- Housing of a drone's nose camera, tilted by hand from level to 60° down. One per aircraft, 100,000 a year.
- Datum: the tilt axis, with x along it.
- It hangs between two cheeks with inner faces at x ±10.9. They part at the height of the axis, and the head is laid in from above before their upper halves go on. Their bores are 4.25 mm wide and end at x ±14.95. Grooves 5.6 mm across, centred at x ±12.7, take O-rings of 4 x 1 mm.
- Level stop: a rib 11 mm wide, its top 2.03 mm below the axis and 7.85 to 8.95 mm behind it.
- Tilt stop: a 60° slope that meets a flat underside 7.7 mm below the axis.
- A bezel, 3 mm deep with a 2 mm spigot, is glued on 12.7 mm ahead of the axis. It carries a camera of 9.6 x 9.6 mm.
- The camera's ribbon, 12.5 x 0.3 mm, leaves rearward, enters the camera box 14 mm behind the axis, lies 2.5 mm below the axis 2 mm further in, and must survive the tilting.
- The aircraft's chin slopes over the head, 11.2 mm from the axis at its nearest.
- It should match the aircraft's painted shell.

I make the head an open-fronted ABS box, 21.2 x 15.4 mm, with walls 1.1 mm thick at the mouth and 1.3 mm at the axis. That leaves 0.3 mm to each cheek. ABS takes the shell's paint and glues well to the bezel.

The trunnions are moulded on, 4.0 mm thick and reaching x ±14.7. The O-rings slip over them and supply the friction, so the plastic fit itself can stay loose. The mould parts through the trunnions, and its core comes out of the open front.

Behind the axis the height falls in a curve from 15.4 to 9 mm. But for the snout, the back stays within a 7.7 mm radius, so it needs no extra room as the head turns. The snout's end swings up at a radius of 9.1 mm, or 9.4 mm with the ribbon over it, and clears the chin by at least 1.8 mm.

The ribbon leaves through a slot 13 x 1.4 mm, whose middle is 2.3 mm above the axis. The slot's floor runs on as the top of a flat snout, 3.6 mm high, which ends 9 mm behind the axis. There the snout also rests on the level stop, and the flat underside meets the other one.

The full tilt moves the snout's end by 9 mm. From the start of the snout's rounded end, 6 mm behind the axis, to its place in the camera box, 16 mm behind the axis, the ribbon runs 10.9 mm with the head level and 19.1 mm at 60°, so the tilt draws 8.2 mm of it. I fold 12 mm of spare ribbon into the room behind the camera, so that it never pulls tight.

At full tilt the ribbon turns by about 100° over the snout's end, where a sharp edge would chafe or crease it. A ribbon 0.3 mm thick that is bent again and again wants a radius of at least ten times that, 3 mm. A slot at the height of the axis would leave a lip only 1.2 mm thick under it, too thin for that round. So the slot sits 2.3 mm higher, and the ribbon lies open along the top of the snout. The snout's end is rounded by 3 mm below the ribbon and by 0.5 mm at its foot, which leaves 0.8 mm of the level stop's 1.1 mm under the flat. The snout is cored out from the front, to walls of 1.1 to 1.5 mm.

CAD program (CadQuery, mm):

```python
"""Camera head."""

import math
import cadquery as cq

DRAFT = 1.0
RIB_DRAFT = 0.6
HEAD_W = 21.2
HEAD_H = 15.4
HEAD_R = 3.0
HEAD_L = 12.7
SNOUT_L, SNOUT_H = 9.0, 4.0  # leads the ribbon out of the head, and stops the head level
SNOUT_TOP, SNOUT_ROUND = 1.6, 3.0  # the snout is cut down to this top; the ribbon turns over its end, at ten times its own thickness
TRUNNION_D = 4.0
TRUNNION_END = 14.7
RIBBON_W = 13.0


def tan(degrees):
    return math.tan(math.radians(degrees))


def section(w, h, z, r=0, inset=0.0, y=0.0):
    """A rectangle about (0, y) at z, with corners of radius r, moved inward by inset."""
    sketch = cq.Sketch().rect(w - 2 * inset, h - 2 * inset)
    if r:
        sketch = sketch.vertices().fillet(r - inset)
    return sketch.moved(cq.Location(cq.Vector(0, y, z)))


def loft(*sections):
    """A ruled loft through sections that are drawn as seen from ahead: their z runs toward the nose."""
    return cq.Workplane("XZ").placeSketch(*sections).loft(ruled=True)


def smooth_loft(*sections):
    """A smooth loft through sections that are drawn as seen from ahead."""
    wires = [face.outerWire() for sketch in sections for face in sketch]
    return cq.Workplane(obj=cq.Solid.makeLoft(wires)).rotate((0, 0, 0), (1, 0, 0), 90)


def prism(w, h, z0, z1, draft, r=0, inset=0.0, lead=0.0, y=0.0):
    """A drafted prism that has its size at z0 and narrows toward z1. It starts lead before z0."""
    way = math.copysign(1, z1 - z0)
    return loft(*[section(w, h, z, r, inset + (z - z0) * way * tan(draft), y) for z in (z0 - way * lead, z1)])


rear = [section(HEAD_W - narrower, high, -back, HEAD_R) for back, narrower, high in ((0, 0, HEAD_H), (2, 0.1, 14.7), (4, 0.3, 13), (6, 0.8, 9))]
head = (
    prism(HEAD_W, HEAD_H, 0, HEAD_L, RIB_DRAFT, r=HEAD_R)
    .union(smooth_loft(*rear))
    .union(cq.Workplane("YZ").circle(TRUNNION_D / 2).extrude(TRUNNION_END, both=True))
)

# the ribbon's slot, and the snout, whose top is the slot's floor and whose end is rounded for the ribbon
slot_h = SNOUT_TOP + 1.4
head = head.cut(prism(RIBBON_W, slot_h, -5.5, -SNOUT_L - 1, -DRAFT, lead=1.5, y=slot_h / 2))
side = (
    cq.Workplane("YZ")
    .polyline([(0, -SNOUT_H / 2 - 0.5), (SNOUT_L, -SNOUT_H / 2), (SNOUT_L, SNOUT_TOP), (0, SNOUT_TOP + 0.1)])  # y, z
    .close()
    .extrude(9, both=True)
    .edges("|X").edges(">Y").edges("<Z").fillet(0.5)
    .edges("|X").edges(">Y").edges(">Z").fillet(SNOUT_ROUND)
)
snout = prism(RIBBON_W + 2.4, SNOUT_H, -SNOUT_L, -4.5, -DRAFT, r=0.5, lead=1).intersect(side)
head = head.union(snout)

# the room, and the snout cored out from it
head = (
    head.cut(prism(HEAD_W, HEAD_H, HEAD_L, -1.5, RIB_DRAFT, r=HEAD_R, inset=1.2))
    .cut(loft(section(HEAD_W, HEAD_H, -1.5, HEAD_R, inset=1.45), section(17, 8, -5, 1.5)))
    .cut(loft(section(RIBBON_W, 1.9, -4, y=-0.05), section(RIBBON_W - 0.2, 0.6, -7.6, y=-0.6)))
)

result = head
```
